We need the bar that carries the nose of a cleaning robot. Datum: floor under the drive axle, x left, y back, z up.

It is screwed to two frame flanges, front faces at y −268, with M5 at x ±83, z 106 and 122. Its underside lies at z 81. There, at (x, y):
- brush pods, 2.9 mm screws: (±256, −272), (±230, −292); 10 mm lead grommets (±243, −282)
- nose cover, 4.2 mm screws: (±120, −302), (±205, −290)
- bumper, 6 mm bolts: (±160, −296)
- optical sensors, M3: (±80, −300), (±100, −300)
- tray stops, M3: (±185, −296.5/−275.5); the tray's magnets pull at (±185, −286)

Two M4 spring guides point forward at x ±60, z 91.3. A cable crosses at x 0, z 116.

On ramps, tray rollers push up with 170 N at each (±60, −292). Stay within x ±272 and y −326. Splashed floors; 2,000 a year.

The magnets call for a magnetic metal, and nearly all the fixings lie in one plane. So the bar is 3 mm S235, laser-cut with a single fold, drilled and tapped in a jig and powder coated, with its ten threaded holes plugged so that the coat does not clog them.

The flat carries pods, cover, bumper, sensors and tray. The upstand, 212 mm wide, meets the frame flanges and also takes the two spring guides, so no separate bracket is needed. Its middle dips to z 104, which lets the cable cross at z 116.

Ramp load bends the flat at the fold: 340 N × 22.5 mm over a section of 212 × 3² / 6 = 318 mm³ gives about 24 MPa on average. But only the two frame flanges hold the upstand, so the stress is highest at the lower M5 holes, where each side is 50 mm wide less a 5.5 mm hole: 170 N × 22.5 mm over 44.5 × 3² / 6 = 67 mm³ gives about 57 MPa, still far below the steel's 235 MPa.

Three millimetres also give six turns for an M3 thread. The outline reaches x ±263 to hold the pods' outer screws, and its front corners are cut back. Small reliefs end the fold cleanly where the flat runs on to either side.

The model, in build123d:

```python
"""Nose bar."""

import math
from build123d import *

CUT = Mode.SUBTRACT
X, Y, Z = Vector(1, 0, 0), Vector(0, 1, 0), Vector(0, 0, 1)
SIDES = (1, -1)  # left, right
SLOT_FLOOR = 210
HINGE_SEAT = 534
LID_RIBS = (14, 40)
CAMERA_Z = 468
HATCH_SEAT = 299
STRIPE_Z = (125, 140)
LIDAR_Y = -232
SIDE_SCREW = (141, 438)
REAR_PEG = (196, sum(STRIPE_Z) / 2)
LUG_AT = (122, -183)
LUG_T = 2.5
T = 3  # sheet; its inner bend radius is the same
BEND = 2 * T
BASE_Z = 100
BASE_T = 6
BASE_TOP = BASE_Z + BASE_T
UPRIGHT_X = 238
UPRIGHT_BACK = 236
NOSE_FRAME_X = 100
NOSE_FRAME_TOP = 204.5
BAR_Z, BAR_BACK = 81, -268
BAR_TOP = BAR_Z + T
POST_L = 50
BRIDGE_Z = NOSE_FRAME_TOP + POST_L
BRIDGE_TOP = BRIDGE_Z + T
PANEL_Y, ROOF_Z = -163, 494
SEAT_Z, BULKHEAD_Y = 243, 145
TOP_BAR_Z = 497
BOX_HALF = 127
BOX_TOP = 297
TRAY_HALF = 90
ARM_X = 180
ARM_W = 28
ARM_PIVOT = (-75, 72)
TORQUE_T = 6
TORQUE_SCREW = (42, 5)
CASTORS_AT = [(96, -58), (-96, -58), (0, 245)]  # the body stands on these three
CASTOR_HOLES = 26
ROLLER_R = 30
ROLLER_PITCH = 80
DECK_Y = -189
HOOD_HALF = 262
HOOD_ROOF = 68
HOOD_PORT = (66, 60)
CHANNEL_Z = 38
BELT_SPAN = 56.97
MOTOR_AT = (ROLLER_PITCH / 2, math.sqrt(BELT_SPAN ** 2 - (ROLLER_PITCH / 2) ** 2))
BELT_ANGLE = math.degrees(math.atan2(MOTOR_AT[1], MOTOR_AT[0]))
HUB_CIRCLE = 23
COVER_EARS, IDLER_EAR = [(4, 40), (28, -14)], (ROLLER_PITCH, 40)
ENDS = [Location(Plane((s * HOOD_HALF, DECK_Y - s * ROLLER_PITCH / 2, ROLLER_R), Y * s, X * s)) for s in SIDES]  # driven ends of sweep and scrub roller
LINK_Y = -95
LINK_ZS = (121, 161)
LINK_REACH = 100
DECK_LIFT = 25
CLEVIS_PIN = 18
CLEVIS_HOLES = 9
BRUSH_AT = (243, -282)
POD_Z = 32
POD_EAR = (13, 10)
BIN_MAGNET = (185, -286)
BUMPER_GUIDE = (160, -296)
BUMPER_SPRING_X = 60
BUMPER_SPRING_Z = 91.3
FORK_AT = (90, -300)
SQUEEGEE_Y = 122
SQUEEGEE_R = 1300
CARRIER_Z = 36
CARRIER_PIVOT = (20, BASE_Z - CLEVIS_PIN)
CARRIER_ARM_X = 120
SQUEEGEE_PEG = 150
GUIDE_AT = (257, 178)
REAR_LIFT_AT = (-212, 122)
CLEVISES = [Location(Plane(at, X, -Z)) for at in ((0, -86, NOSE_FRAME_TOP - T), (*REAR_LIFT_AT, SEAT_Z), *[(s * (CARRIER_ARM_X + 7.7), CARRIER_PIVOT[0], BASE_Z) for s in SIDES])]
SLOTTED = [Pos(0, -222, HOOD_ROOF + T), Pos(*REAR_LIFT_AT, CARRIER_Z + T)]
WASTE_Y = (-9, 138)
WASTE_TOP = 506
WASTE_DRAFT = 0.6
TANK_SENSORS = [(-70, 428), (-70, 380)]  # x, z on the bulkhead: pump and fan stop at 10 litres, before the float shuts, and while the tank is out
HANDLE_X = 125
HANDLE_Z = 484
FAN_AT = (50, 218)
PORT_Z = 474
PUMP_AT, VALVE_AT = (207, 172), (170, 200)
POWER_BOARD = (-72, 328, 130, 96)
CONTROL_BOARD = (-62, 417, 110, 64)
BOARD_LIFT = 10
BOARD_T = 1.6
BOARD_EDGE = 5
WHEEL_DRIVER, COMPUTER, MODULE_FLANGE, CAMERA_EARS = (66, 325, 130, 90), (62, 415, 120, 62), 10, 51
LEAD_HOLES = {"large": (24, BASE_T), "middle": (14, T), "small": (10, T), "hose": (42, BASE_T)}  # diameter and plate of each grommet


def at_y(y):
    """Sketch plane across Y; its coordinates are x, z, and it faces the nose."""
    return Plane((0, y, 0), X, -Y)


def at_z(z):
    return Plane((0, 0, z), X, Z)


def outline(plane, corners):
    """A closed sketch through corners (u, v) or (u, v, radius)."""
    spots, ends = [Vector(c[0], c[1]) for c in corners], []
    for k, here in enumerate(spots):
        radius = corners[k][2] if len(corners[k]) > 2 else 0
        back, on = (spots[k - 1] - here).normalized(), (spots[(k + 1) % len(spots)] - here).normalized()
        half = math.radians(back.get_angle(on)) / 2
        if radius:
            middle = here + (back + on).normalized() * (radius / math.sin(half) - radius)
            ends.append([here + back * (radius / math.tan(half)), middle, here + on * (radius / math.tan(half))])
        else:
            ends.append([here])
    edges = []
    for here, after in zip(ends, ends[1:] + ends[:1]):
        if len(here) == 3:
            edges.append(Edge.make_three_point_arc(*here))
        if (after[0] - here[-1]).length > 1e-6:
            edges.append(Edge.make_line(here[-1], after[0]))
    return plane * Face(Wire(edges))


def oblong(u, v, width, height, radius=0):
    """Corners of a rectangle about (u, v)."""
    return [(u + a * width / 2, v + b * height / 2, radius) for a, b in ((-1, -1), (1, -1), (1, 1), (-1, 1))]


def both(half):
    """Corners of a symmetric outline from those with u >= 0."""
    return [*half, *[(-c[0], *c[1:]) for c in reversed(half) if c[0]]]


def slab(plane, corners, depth, mode=Mode.ADD):
    extrude(outline(plane, corners), amount=abs(depth), dir=plane.z_dir * math.copysign(1, depth), mode=mode)


def rods(places, way, d, length, mode=Mode.ADD, draft=0):
    """Round bosses or holes from each place along way; with draft they narrow toward their far end."""
    tip = d / 2 - length * math.tan(math.radians(draft))
    planes = [Plane(Vector(p), z_dir=way) for p in places]
    add([Solid.make_cone(d / 2, tip, length, p) if draft else Solid.make_cylinder(d / 2, length, p) for p in planes], mode=mode)


def pair(*places):
    """Each place on the left and on the right."""
    return [(s * p[0], *p[1:]) for s in SIDES for p in places]


def facing(way, places):
    return [(Vector(p), way) for p in places]


def outward(*places):
    """Screws that go in from the left and from the right."""
    return [(Vector(p), X * math.copysign(1, p[0])) for p in pair(*places)]


def carried(frames, places):
    """Screws of a part that is used in several places."""
    return [((f * Pos(p)).position, f.z_axis.direction) for f in frames for p in places]


def ring_of(centre, diameter, angles, z):
    return [(centre[0] + diameter / 2 * math.cos(math.radians(a)), centre[1] + diameter / 2 * math.sin(math.radians(a)), z) for a in angles]


def board_holes(board):
    return [(u, v) for u, v, _ in oblong(0, 0, board[2] - 2 * BOARD_EDGE, board[3] - 2 * BOARD_EDGE)]


def module_holes(module):
    return [(module[0] + s * (module[2] - MODULE_FLANGE) / 2, PANEL_Y - 2 * T, module[1] + s * (module[3] / 2 - 10)) for s in SIDES]


def waste_inset(z):
    return (WASTE_TOP - z) * math.tan(math.radians(WASTE_DRAFT))


def squeegee_y(x):
    return SQUEEGEE_Y - SQUEEGEE_R + math.sqrt(SQUEEGEE_R ** 2 - x ** 2)


HUB_SCREWS = ring_of((0, 0), HUB_CIRCLE, (90, 210, 330), T)
MOTOR_SCREWS = ring_of(MOTOR_AT, 31, [BELT_ANGLE + 90 * k for k in range(4)], T)
PORT_SCREWS = [(ROLLER_PITCH / 2 + s * HOOD_PORT[0], HOOD_PORT[1] - ROLLER_R, T) for s in SIDES]
PLUG_SCREW = (ROLLER_PITCH / 2, CHANNEL_Z - ROLLER_R, T)
CLEVIS_SCREWS = [(0, s * CLEVIS_HOLES, T) for s in SIDES]
SLOTTED_SCREWS = [(0, y, T) for y in (-10, 0, 10)]
HANDLE_WALLS = [(Vector(side * HANDLE_X, y - s * waste_inset(HANDLE_Z + 5), HANDLE_Z), Y * s) for side in SIDES for y, s in zip(WASTE_Y[::-1], SIDES)]
TORQUE_X, SENSOR_EARS = ARM_X - ARM_W / 2 - TORQUE_T, 19
POD_PLACES = [Pos(s * BRUSH_AT[0], BRUSH_AT[1]) * Rot(0, 0, s * math.degrees(math.atan2(POD_EAR[1], POD_EAR[0]))) for s in SIDES]
POD_SPAN = math.hypot(*POD_EAR)
FAN_FEET = ring_of(FAN_AT, 80, (90, 210, 330), BOX_TOP - T)
LINK_PIVOTS = [(NOSE_FRAME_X, LINK_Y, z) for z in LINK_ZS]
DECK_PIVOTS = [(NOSE_FRAME_X, LINK_Y - LINK_REACH, z - DECK_LIFT / 2) for z in LINK_ZS]
FIXINGS = {
    "castor": ("Screw M6x10", facing(-Z, [(u, v, BASE_Z - T) for at in CASTORS_AT for u, v, _ in oblong(*at, 2 * CASTOR_HOLES, 2 * CASTOR_HOLES)])),
    "arm bracket": ("Screw M6x10", facing(-Z, pair(*[(ARM_X, ARM_PIVOT[0] + s * 9, BASE_Z - T) for s in SIDES]))),
    "torque plate": ("Screw M5x16", [(Vector(s * TORQUE_X, ARM_PIVOT[0] + TORQUE_SCREW[0], ARM_PIVOT[1] + TORQUE_SCREW[1]), -X * s) for s in SIDES]),
    "nose frame": ("Screw M5x8", facing(Z, pair((84, -108, BASE_TOP + T), (84, -78, BASE_TOP + T)))),
    "nose bar": ("Screw M5x8", facing(-Y, pair((83, BAR_BACK - T, 106), (83, BAR_BACK - T, 122)))),
    "upright": ("Screw M5x8", facing(Z, pair(*[(UPRIGHT_X + 12, y, BASE_TOP + T) for y in (108, 164, 220)]))),
    "bridge": ("Screw M5x8", outward((UPRIGHT_X, -60, 238), (UPRIGHT_X, -28, 238))),
    "post foot": ("Screw M5x8", facing(-Z, pair((45, -128, NOSE_FRAME_TOP - T)))),
    "post head": ("Screw M5x8", facing(Z, pair((45, -128, BRIDGE_TOP)))),
    "panel": ("Screw M5x8", facing(-Z, pair((120, -181, BRIDGE_Z)))),
    "tank seat": ("Screw M5x8", outward((UPRIGHT_X, 30, 227), (UPRIGHT_X, 100, 227))),
    "battery tray": ("Screw M5x8", facing(Z, pair(*[(TRAY_HALF + 13, y, BASE_TOP + T) for y in (175, 265)]))),
    "battery box": ("Screw M5x8", facing(Z, pair(*[(BOX_HALF + 13, y, BASE_TOP + T) for y in (175, 265)]))),
    "top bar": ("Screw M5x8", outward((UPRIGHT_X, 180, 479), (UPRIGHT_X, 216, 479))),
    "channel plug": ("Screw M5x12", carried(ENDS, [PLUG_SCREW])),
    "handle": ("Screw M5x12", [(at + way, way) for at, way in HANDLE_WALLS]),
    "end plate": ("Screw M4x12", carried(ENDS, PORT_SCREWS)),
    "lift bracket": ("Screw M4x8", facing(Z, pair(*[(70, DECK_Y + s * ROLLER_PITCH / 2, HOOD_ROOF + T) for s in SIDES]))),
    "rear shell": ("Screw M4x8", facing(Y, pair((REAR_PEG[0], UPRIGHT_BACK + T, 344)))),
    "front shell": ("Screw M4x8", facing(Z, pair((*LUG_AT, ROOF_Z + LUG_T)))),
    "side shell": ("Screw M4x8", outward((UPRIGHT_X + T, *SIDE_SCREW))),
    "liner": ("Screw M4x12", facing(Z, pair((36, -244, SLOT_FLOOR), (85, -232, SLOT_FLOOR)))),
    "display": ("Screw M4x8", facing(-Z, pair((100, 200, TOP_BAR_Z - T), (100, 250, TOP_BAR_Z - T)))),
    "hinge": ("Screw M4x8", facing(-Z, pair((68, 169, TOP_BAR_Z - T)))),
    "fan": ("Screw M4x8", facing(-Z, FAN_FEET)),
    "modules": ("Screw M3x6", facing(-Y, [*module_holes(WHEEL_DRIVER), *module_holes(COMPUTER), *pair((CAMERA_EARS, PANEL_Y - 2 * T, CAMERA_Z))])),
    "deck actuator": ("Screw M4x8", carried(CLEVISES[:1], CLEVIS_SCREWS)),
    "rear actuator": ("Screw M4x8", carried(CLEVISES[1:2], CLEVIS_SCREWS)),
    "carrier pivot": ("Screw M4x8", carried(CLEVISES[2:], CLEVIS_SCREWS)),
    "deck rod": ("Screw M3x6", carried(SLOTTED[:1], SLOTTED_SCREWS)),
    "rear rod": ("Screw M3x6", carried(SLOTTED[1:], SLOTTED_SCREWS)),
    "tray stop": ("Cap screw M3x6", facing(-Z, pair(*[(BIN_MAGNET[0], BIN_MAGNET[1] + s * 10.5, BAR_Z) for s in SIDES]))),  # the tray's posts sit between these heads
    "belt cover": ("Screw M3x6", carried(ENDS, [(*ear, 2 * T) for ear in COVER_EARS])),
    "fan hood": ("Screw M4x8", facing(Z, [(FAN_AT[0] + s * 57, FAN_AT[1] + s * 40, BOX_TOP + T) for s in SIDES])),
    "elbow": ("Screw M3x6", facing(Y, [(FAN_AT[0] + s * 26, BULKHEAD_Y + 2 * T, PORT_Z) for s in SIDES])),
    "tank sensor": ("Screw M3x6", facing(Y, [(x + s * SENSOR_EARS, BULKHEAD_Y + 2 * T, z) for x, z in TANK_SENSORS for s in SIDES])),
    "pump": ("Screw M4x8", facing(Z, [*[(PUMP_AT[0], PUMP_AT[1] + s * 46, BASE_TOP + 2) for s in SIDES], *[(VALVE_AT[0], VALVE_AT[1] + s * 22, BASE_TOP + 2) for s in SIDES]])),
    "spring guide": ("Screw M4x30", facing(Y, pair((BUMPER_SPRING_X, BAR_BACK, BUMPER_SPRING_Z)))),
    "lidar": ("Screw M3x6", facing(-Z, pair((12, LIDAR_Y, NOSE_FRAME_TOP - T)))),
    "fork": ("Screw M3x6", facing(Z, pair(*[(FORK_AT[0] + s * 10, FORK_AT[1], BAR_TOP + 3) for s in SIDES]))),
    "boards": ("Screw M3x6", facing(-Y, [(b[0] + u, PANEL_Y - BOARD_LIFT - BOARD_T, b[1] + v) for b in (POWER_BOARD, CONTROL_BOARD) for u, v in board_holes(b)])),
    "hub": ("Sunk screw M3x8", carried(ENDS, HUB_SCREWS)),
    "roller motor": ("Screw M3x8", carried(ENDS, MOTOR_SCREWS)),
    "brush motor": ("Screw M3x6", facing(-Z, [(f * Pos(0, s * 8.5, POD_Z)).position for f in POD_PLACES for s in SIDES])),
    "nose deck": ("Shell screw", facing(-Z, pair((120, -302, BAR_Z), (205, -290, BAR_Z)))),
    "top cover": ("Shell screw", facing(-Z, pair((185, 185, TOP_BAR_Z - T), (165, 250, TOP_BAR_Z - T)))),
    "hatch": ("Small shell screw", facing(Y, pair((131, HATCH_SEAT + 2.5, 243)))),
    "lid": ("Small shell screw", facing(-Z, pair(*[(LID_RIBS[1], y, HINGE_SEAT - 2) for y in (110, 142)]))),
    "pod": ("Small shell screw", carried(POD_PLACES, [(s * POD_SPAN, 0, BAR_TOP) for s in SIDES])),
    "idler cap": ("Thumb screw M3x6", carried(ENDS, [(*IDLER_EAR, 2 * T)])),
    "squeegee": ("Cap screw M5x8", facing(-Z, pair((SQUEEGEE_PEG, squeegee_y(SQUEEGEE_PEG), CARRIER_Z)))),  # these heads drag the squeegee along
    "link": ("Shoulder screw", outward(*LINK_PIVOTS)),
    "deck link": ("Shoulder screw", outward(*DECK_PIVOTS)),
    "bumper": ("Shoulder screw", facing(Z, pair((*BUMPER_GUIDE, BAR_TOP)))),
    "guide roller": ("Long shoulder screw", facing(-Z, pair((*GUIDE_AT, CARRIER_Z)))),
}


def drill(fixing, d, depth=12):
    """Holes on the axes of these screws: clearance, or a thread at its major diameter."""
    add([Solid.make_cylinder(d / 2, depth + 1, Plane(at + way, z_dir=-way)) for at, way in FIXINGS[fixing][1]], mode=CUT)


def fold(corner, length, a, b):
    """A square bend. Its outer corner runs from corner by the vector length; its legs leave toward a and b."""
    centre = Vector(corner) + (a + b) * BEND
    arcs = [[centre - way.normalized() * r for way in (a, a + b, b)] for r in (T, BEND)]
    section = Face(Wire([Edge.make_three_point_arc(*arcs[0]), Edge.make_line(arcs[0][2], arcs[1][2]),
                         Edge.make_three_point_arc(*arcs[1][::-1]), Edge.make_line(arcs[1][0], arcs[0][0])]))
    extrude(section, amount=length.length, dir=length.normalized())


root, half = BAR_BACK - BEND, 106
with BuildPart() as bar:
    slab(at_z(BAR_Z), both([(168, -322, 60), (224, -305, 60), (250, -288, 30), (263, -274, 5), (263, BAR_BACK + 2, 3), (half + 4, BAR_BACK + 2, 2), (half + 4, root - 4, 1.5), (half, root - 4, 1.5), (half, root)]), T)
    fold((-half, BAR_BACK, BAR_Z), X * 2 * half, -Y, Z)
    slab(at_y(BAR_BACK), both([(half, BAR_Z + BEND), (half - 8, 130, 6), (68, 130, 6), (52, 104, 10)]), T)
    rods(pair((*BRUSH_AT, BAR_Z)), Z, *LEAD_HOLES["small"], CUT)  # the brush motors' leads
    for fixing, d in (("nose bar", 5.5), ("spring guide", 4), ("fork", 3), ("tray stop", 3), ("nose deck", 4.8), ("pod", 3.4), ("bumper", 6.2)):
        drill(fixing, d)

result = bar.part
```
